A small satellite's Earth camera needs a mount that holds an S-mount lens and its image sensor in line and in focus through a 20 g launch, about 2 N. Taking the lens axis as datum, a circuit board's underside lies 7.6 mm above it, with two M2 screws coming down 10 mm either side and 11 mm behind the inside of the outer panel, which the lens must not touch. The lens has an M12 × 0.5 thread 11 mm long, a 14 mm head reaching 6 mm ahead of it, and focuses 5.3 mm behind the thread's end; the sensor board is 25 × 13 mm, with M2 holes 10 mm either side of the axis and a chip standing 1.2 mm proud. There is room for 15 mm to each side and 11 mm below, stray light must be kept out, and ten are made a year.

One block holding both lens and sensor keeps them in line without adjustment, so I mill it from 6061 and anodise it black against stray light. It measures 26 × 16 × 15.2 mm. With the axis in the middle of its height, the top face meets the board, and 1.6 mm of wall remains above and below the 12 mm thread.

The length follows from focus. The lens head stands 1.5 mm off the front, so 9.5 mm of thread is engaged. Then 5.3 mm to the image and 1.2 mm of chip make 16. The thread moves the lens 0.5 mm a turn for fine focus, and an M1.6 set screw from below locks it.

The front lies 8 mm behind the panel, which leaves the lens 0.5 mm clear. That puts the board screws 3 mm behind the front. All four M2 holes are blind with 5 mm of thread, and 3 mm of metal separates the sensor's holes from the lens thread. The two lower edges have 3 mm chamfers.

The part in CadQuery (millimetres):

```python
"""Camera bracket. The lens axis is y; y = 0 is the front."""

import cadquery as cq

LOW_FOOT = 10
PLATE_T = 1.5
RAIL_Z0 = LOW_FOOT + PLATE_T
LOW_LUG = 6.5
PCB = 1.6
SHORT = 8.5
MIDDLE = 15.2
LONG = 19
CARDS = ["Radio board", "Power board", "Battery board", "Computer board", "Camera board", "Attitude board"]
GAP_UNDER = dict(zip(CARDS, [SHORT, SHORT, SHORT, MIDDLE, LONG, SHORT]))
CARD_Z = {name: RAIL_Z0 + LOW_LUG + sum(GAP_UNDER[c] for c in CARDS[:k + 1]) + k * PCB for k, name in enumerate(CARDS)}
CAMERA_Z = 76.5
BRACKET_W = 26
BRACKET_L = 16
BRACKET_SCREW = 10
BRACKET_SCREW_IN = 3
LENS_THREAD = 12
BRACKET_H = 2 * (CARD_Z["Camera board"] - CAMERA_Z)
PITCH = {1.6: 0.35, 2: 0.4, 2.5: 0.45, 3: 0.5, 5: 0.8, 8: 1.25, 12: 0.5}
M2_TAP = 5
SIGNS = (1, -1)


def blind_thread(part, d, depth):
    """A tapped hole, with the tap drill two pitches deeper."""
    return part.cboreHole(d - PITCH[d], d, depth, depth + 2 * PITCH[d])


top = cq.Workplane("XY", origin=(0, BRACKET_SCREW_IN, BRACKET_H / 2))
back = cq.Workplane("ZX", origin=(0, BRACKET_L, 0))
bottom = cq.Workplane("XY", origin=(0, BRACKET_SCREW_IN, -BRACKET_H / 2))

bracket = (
    cq.Workplane("XY")
    .box(BRACKET_W, BRACKET_L, BRACKET_H, centered=(True, False, True))
    .edges("|Y and <Z")
    .chamfer(3)
    .copyWorkplane(back)
    .hole(LENS_THREAD)
)
bracket = blind_thread(bracket.copyWorkplane(top).pushPoints([(s * BRACKET_SCREW, 0) for s in SIGNS]), 2, M2_TAP)
bracket = blind_thread(bracket.copyWorkplane(back).pushPoints([(0, s * BRACKET_SCREW) for s in SIGNS]), 2, M2_TAP)
bracket = bracket.cut(bottom.circle(1.6 / 2).extrude(BRACKET_H / 2))

result = bracket
```
